A robot's cast lower arm has a round opening, 160 mm across, through which fitters reach the shoulder screws and the cable harness. Design the cover that closes it: it sits on a flat machined rim, 194 mm outside, with six M4 threads equally spaced on a 178 mm circle, and on a foam gasket that steel rings hold at 1 mm. It must keep out water a metre deep, come off for service, and be made 2,000 times a year.

The cover carries almost nothing. A metre of water over the 160 mm opening presses with about 200 N. What matters is that the rim stays flat between screws 89 mm apart, so that the foam is squeezed evenly.

I make it a shallow dome, 192 mm across and 15 mm high, with a 3 mm wall that thickens to 3.9 mm in the dome's side. The rising dome stiffens the rim, which a flat disc of the same thickness wouldn't do. At 2,000 a year a die is justified, and A380 fills this nearly even wall well. The rim's edge and the dome's side slope, so these faces leave the die.

The flat underside is 17 mm wide and overlaps the machined rim by 16 mm all round. Six holes on the 178 mm circle are cast in and clear the M4 screws. Straight holes would grip their core pins, so each has 3 degrees of draft a side: it opens from 4.5 mm under the screw's head to 4.8 mm at the underside. The pins stand in the die half that forms the dome's inside, and draw out with it. Powder coating protects the outside.

CAD program (CadQuery, mm):

```python
"""Shoulder cap."""

import math
import cadquery as cq

CLEAR = {3: 3.4, 4: 4.5, 5: 5.5, 6: 6.6, 8: 9, 10: 11, 12: 13.5, 16: 17.5}
CAPS = {"shoulder": (192, 15), "elbow": (134, 15)}
COVER_WALL = 3
PIN_DRAFT = 3  # degrees a side, on the core pins of the screw holes


def spun(profile):
    """A solid of revolution about Z, from (radius, height) or (radius, height, corner radius)."""
    points = [p[:2] for p in profile]
    sketch = cq.Sketch().polygon(points + points[:1])
    for u, v, radius in [p for p in profile if len(p) == 3]:
        sketch = sketch.reset().vertices(cq.selectors.NearestToPointSelector((u, v, 0))).fillet(radius)
    return cq.Workplane("XZ").placeSketch(sketch.reset()).revolve(360, (0, 0, 0), (0, 1, 0))


def cored(d, wall, circle, count):
    """Holes cast through a wall that stands on XY; each narrows to d at the wall's top."""
    slope = math.tan(math.radians(PIN_DRAFT))
    wide = d + 2 * (wall + 1) * slope  # 1 below the wall, where the cutter starts
    length = wall + 2
    pin = cq.Solid.makeCone(wide / 2, wide / 2 - length * slope, length)
    return (
        cq.Workplane("XY", origin=(0, 0, -1))
        .polarArray(circle / 2, 0, 360, count)
        .eachpoint(lambda loc: pin.moved(loc), True)
    )


def cap_form(d, height, wall):
    """A shallow dome on a flat rim; with a wall, the room under it."""
    r = d / 2 - 14 - wall
    dome = [(r, COVER_WALL - wall), (r - height / 4, height - 3 - wall, 8 - wall), (r / 3, height - wall, 200), (0, height - wall)]
    return spun([(0, 0)] + ([] if wall else [(d / 2, 0), (d / 2 - 0.3, COVER_WALL, 1.5)]) + dome)


def make_cap(d, height):
    return (
        cap_form(d, height, 0)
        .cut(cap_form(d, height, COVER_WALL))
        .cut(cored(CLEAR[4], COVER_WALL, d - 14, 6))
    )


result = make_cap(*CAPS["shoulder"])
```
